In a breaker's linkage this lever turns a pull along the machine into a push at right angles to it, swinging 44° on a fixed upright shaft of 25 mm diameter between two ears 72 mm apart. From the shaft's axis, one pin of 16 mm stands at 100 mm and joins two links, 41 mm over both, that press on it with 9 kN; at 90° to it, also at 100 mm, a 20 mm pin carries two rod-end balls, each 25 mm wide, one above the other, pulled 32 kN one way (upper) and 23 kN the other (lower). The rod ends are 50 mm across and the links 36 mm. It must last 10,000 fast strokes in a covered outdoor box, at 900 pieces a year.

Fast strokes ask for low inertia, so I mill it from 70 mm plate in 7075-T6. That height leaves 2 mm between the ears for end washers.

Both arms end in forks, so each pin is held on both sides. The gaps are 42.4 mm for the links and 50.4 mm for the two balls, and both slots reach in to 56 mm from the axis, clear of the rod ends and links. The wider fork has the thinner cheeks, 9.8 mm. The opposed rods load its upper cheek with about 16 kN: 16,000 / (20 × 9.8) = 82 MPa, which is modest for this alloy.

The hub has a 52 mm seat bored 22 mm deep from each end, for a roller bearing and its seal. Two bearings far apart resist the tilt from rods at different heights. A cross hole takes a grease nipple.

The part in OpenSCAD (millimetres):

```openscad
// Bell crank. Drawn at mid stroke: one arm along x for the pole, the other along -y for the connecting rods.

$fn = 96;
eps = 0.01;

NUP_2205 = [25, 34.7, 52, 18];  // bore, inner ring, outside, width
BEARING_FIT = 0.02;
BEARING_SHOULDER = 4;
FORK_PLAY = 0.4;
PIN_D = 16;
CRANK_ARM = 100;
CRANK_T = 70;
CRANK_FORK = 42.4;
FORK_ROOT = 56;
CRANK_HUB_R = 37;
CRANK_SEAL = [42, 52, 4];
NIPPLE_THREAD = [6, 5.5];
ROD_PIN_D = 20;
ROD_END_W = 25;
ROD_EYE_R = 24;

seat_d = NUP_2205[2];
seat_w = NUP_2205[3];
tips = [[CRANK_ARM, 0], [0, -CRANK_ARM]];

// A hub at the origin and an eye at the tip, joined by their tangents.
module lever_outline(hub_r, tip, tip_r) {
    hull() {
        circle(r = hub_r);
        translate(tip) circle(r = tip_r);
    }
}

// The slot in a lever's arm, which lies along x.
module fork(gap, radius) {
    rotate([90, 0, 0])
        linear_extrude(height = 64, center = true)
            offset(r = radius) offset(delta = -radius)
                translate([FORK_ROOT, -gap / 2])
                    square([CRANK_ARM + 40 - FORK_ROOT, gap]);
}

module arms() {
    // round the inner corner between the arms
    offset(r = -20) offset(delta = 20)
        union() {
            lever_outline(CRANK_HUB_R, tips[0], 20);
            lever_outline(CRANK_HUB_R, tips[1], ROD_EYE_R);
        }
}

module drill_through(diameter, place = [0, 0]) {
    translate(place)
        cylinder(d = diameter, h = CRANK_T + 2 * eps, center = true);
}

module crank() {
    difference() {
        linear_extrude(height = CRANK_T, center = true) arms();

        // forks for the pole and for the pair of connecting rods
        fork(CRANK_FORK, 11);
        rotate([0, 0, -90]) fork(2 * ROD_END_W + FORK_PLAY, 11);

        // bearing seats, with a shoulder between them
        drill_through(seat_d - 2 * BEARING_SHOULDER);
        for (side = [0, 1])
            mirror([0, 0, side])
                translate([0, 0, CRANK_T / 2 - seat_w - CRANK_SEAL[2]])
                    cylinder(d = seat_d - BEARING_FIT, h = seat_w + CRANK_SEAL[2] + eps);

        // pins
        drill_through(PIN_D, tips[0]);
        drill_through(ROD_PIN_D, tips[1]);

        // grease nipple
        rotate([0, -90, 0])
            cylinder(d = NIPPLE_THREAD[0], h = CRANK_HUB_R + eps);
    }
}

crank();
```
